Each half of a kiosk's pitched roof is one cover that keeps rain and snow off high-voltage gear.

Distances run down the slope from the ridge, and lengthwise from mid-length:
- Slope 16.5 degrees. Supports: a ridge backing, a 40 mm wide purlin centred at 520 mm, and the wall at 1043 mm.
- Gable walls: outer faces at ±1500 mm.
- A cornice stands 50 mm out from the side wall, measured level, and must be covered. The gable ends need some overhang too.
- Two upright lifting eyes pass through. Their necks are 36 mm across the kiosk and 20 mm lengthwise, centred 960 mm level from the ridge and at ±1488 mm.
- Snow 1.5 kPa. No joint may leak, or be undone from outside.
- 240 a year.

Snow on a 520 mm span sets the thickness. A 1 mm strip carries 0.0015 x 520² / 8 = 51 Nmm. At 1.5 mm its section modulus is 0.375 mm³, so it sees 135 MPa, well under the 235 MPa of mild steel. Without the purlin the span would double and the stress would rise to about 540 MPa.

The sheet is a flat laser-cut rectangle, 1095 x 3080 mm. It needs no folds, since the supports hold its edges and welding closes the joints. The lower edge ends level with the cornice, and each end runs 40 mm past the gable.

The only openings are two slots of 39 x 20.6 mm for the eyes. An upright 36 mm neck measures 37.5 mm along the slope, and the sheet's thickness adds another 0.4 mm, so 39 mm lets the neck slide down through the sheet. The remaining gap is small enough for a weld bead to close.

The part in CadQuery (millimetres):

```python
"""Roof sheet. x runs down the slope from the ridge."""

import math
import cadquery as cq

WIDTH = 2000
LENGTH = 3000
HALF = WIDTH / 2
WALL = 1.5
SKIN = 2
PITCH = 16.5
EAVES_OUT = 50
VERGE_OUT = 40
SLOPE = (HALF + EAVES_OUT) / math.cos(math.radians(PITCH))
EYE_X = 960
EYE_NECK = 36
EYE_T = 20
EYE_SLOT = (EYE_NECK + 3, EYE_T + 0.6)  # in the roof sheet, shut by the weld
SIDES = (-1, 1)

eyes = [(EYE_X / math.cos(math.radians(PITCH)), s * (LENGTH / 2 - SKIN - EYE_T / 2)) for s in SIDES]
slots = cq.Workplane("XY").pushPoints(eyes).rect(*EYE_SLOT).extrude(WALL).edges("|Z").fillet(0.3)

result = (
    cq.Workplane("XY")
    .box(SLOPE, LENGTH + 2 * VERGE_OUT, WALL, centered=(False, True, False))
    .cut(slots)
)
```
